Under the flat plate of a small quadcopter hangs a stick battery that the user changes by hand, many times a day. Design what holds it. The datum is the centre of the plate's underside, with y along the battery.

- Battery: 16 mm wide, 7 mm thick (6.5 to 7.3), up to 60 mm long, 12 g.
- It must stay in when the craft stops at 50 times gravity, and slide along y for balance.
- Fixing: two M2 screws from below at x = ±18.03 mm, under plate tabs 6 mm wide. The screws should not drop out when their nuts are off.
- Two more screw heads, 3.8 mm across, stand 2 mm below the plate at y = ±18.03 mm. The battery passes under them without touching.
- The craft lands on this part.
- 400 a year. The shop moulds plastics; its printers take only rigid ones.

Stopping a 12 g cell at 50 g takes 0.012 x 50 x 9.81 = 5.9 N. I let the part itself be the spring: a sleeve in TPU, moulded because the printers take no soft plastic.

Its 1.2 mm roof sags to 5 mm above the floor. A 7 mm cell lifts it by 2 mm, and it presses back with an estimated 11 N; friction of 0.6 on two faces then holds 13 N, to be tested. Both ends are open, so the cell can slide, and a 5 mm deep scallop in each end of the roof leads it in. The pocket is 16.4 mm wide.

At 10.8 mm depth with a 1.2 mm floor, the thickest cell lies 2.3 mm below the plate, 0.3 mm clear of the screw heads as long as it lies level. The lifted roof still has about 1 mm above its middle.

Two ears, 2.2 mm thick, take the screws in 1.85 mm holes that grip them. A slide forms the pocket without draft, since the soft walls let it go.

The model, in CadQuery:

```python
"""Battery holder. The origin is the middle of its underside, with z up: the plate's underside lies at z = 10.8."""

from math import asin, cos, radians, sin, sqrt
import cadquery as cq

BOARD_SQUARE = 25.5
STACK_RADIUS = BOARD_SQUARE / sqrt(2)
M2_GRIP = 1.85  # the soft ears grip the screws, so that they neither drop out nor turn by themselves
LEAD_IN = 0.3  # chamfer where a screw or the cell enters a piece
LEAD_IN_ANGLE = 90
TAB_RADIUS = 3
EAR_THICKNESS = 2.2
EAR_SWEEP = 9.5
CELL_WIDTH = 16
POCKET_WIDTH = CELL_WIDTH + 0.4
HOLDER_LENGTH = 20
HOLDER_HEIGHT = 10.8
HOLDER_WALL = 1.5
HOLDER_FLOOR = 1.2
HOLDER_RADIUS = 2
POCKET_RADIUS = 0.5
HOLDER_WIDTH = POCKET_WIDTH + 2 * HOLDER_WALL
HOLDER_ROOF = 1.2
POCKET_HEIGHT = 5  # under the roof's middle, without a cell
SCALLOP_WIDTH = 15.4  # a scallop in each end of the roof leads the cell in under the sag
SCALLOP_DEPTH = 5
EAR_Z = HOLDER_HEIGHT - EAR_THICKNESS

SIDE_HOLES = [(STACK_RADIUS, 0), (-STACK_RADIUS, 0)]


def ears(root):
    """Two round ears on the side screws, which sweep out until they are root from the middle."""
    sweep = asin((STACK_RADIUS - root) / EAR_SWEEP)
    root_y = TAB_RADIUS + EAR_SWEEP * (1 - cos(sweep))
    middle = radians(45)
    return (
        cq.Workplane("XY", origin=(0, 0, EAR_Z))
        .moveTo(STACK_RADIUS + TAB_RADIUS, 0)
        .threePointArc(
            (STACK_RADIUS + TAB_RADIUS * cos(middle), TAB_RADIUS * sin(middle)),
            (STACK_RADIUS, TAB_RADIUS),
        )
        .tangentArcPoint((root, root_y), relative=False)
        .lineTo(0, root_y)
        .lineTo(0, 0)
        .close()
        .extrude(EAR_THICKNESS)
        .mirror("XZ", union=True)
        .mirror("YZ", union=True)
    )


def under_roof(rise, end):
    """The room along the sleeve, from the roof's underside raised by rise to the level end."""
    half, side = POCKET_WIDTH / 2, HOLDER_HEIGHT - HOLDER_ROOF + rise
    return (
        cq.Workplane("XZ")
        .moveTo(-half, side)
        .threePointArc((0, HOLDER_FLOOR + POCKET_HEIGHT + rise), (half, side))
        .lineTo(half, end)
        .lineTo(-half, end)
        .close()
        .extrude(rear, both=True)
    )


rear = HOLDER_LENGTH / 2

# Sleeve and ears
holder = (
    cq.Workplane("XY")
    .box(HOLDER_WIDTH, HOLDER_LENGTH, HOLDER_HEIGHT, centered=(True, True, False))
    .faces("<Z")
    .edges("|Y")
    .fillet(HOLDER_RADIUS)
    .union(ears(HOLDER_WIDTH / 2))
)

# The pocket, and above its roof the room in which that springs
pocket = under_roof(0, HOLDER_FLOOR).faces("<Z").edges("|Y").fillet(POCKET_RADIUS)
inside = HOLDER_WIDTH / 2 - HOLDER_WALL / 2
holder = (
    holder.cut(pocket)
    .edges("|Z")
    .edges(cq.selectors.BoxSelector((-inside, -rear - 1, 0), (inside, rear + 1, HOLDER_HEIGHT)))
    .chamfer(LEAD_IN)
    .cut(under_roof(HOLDER_ROOF, HOLDER_HEIGHT + HOLDER_ROOF))
)

# Scallops through the roof's ends
scallop = (
    cq.Workplane("XY", origin=(0, 0, HOLDER_HEIGHT))
    .moveTo(-SCALLOP_WIDTH / 2, rear)
    .threePointArc((0, rear - SCALLOP_DEPTH), (SCALLOP_WIDTH / 2, rear))
    .close()
    .extrude(-(HOLDER_HEIGHT - HOLDER_FLOOR - POCKET_HEIGHT / 2))
)
holder = holder.cut(scallop).cut(scallop.mirror("XZ"))

# Screw holes, entered from below
from_below = cq.Workplane(cq.Plane(origin=(0, 0, EAR_Z), xDir=(1, 0, 0), normal=(0, 0, -1)))
result = (
    holder.copyWorkplane(from_below)
    .pushPoints(SIDE_HOLES)
    .cskHole(M2_GRIP, M2_GRIP + 2 * LEAD_IN, LEAD_IN_ANGLE)
)
```
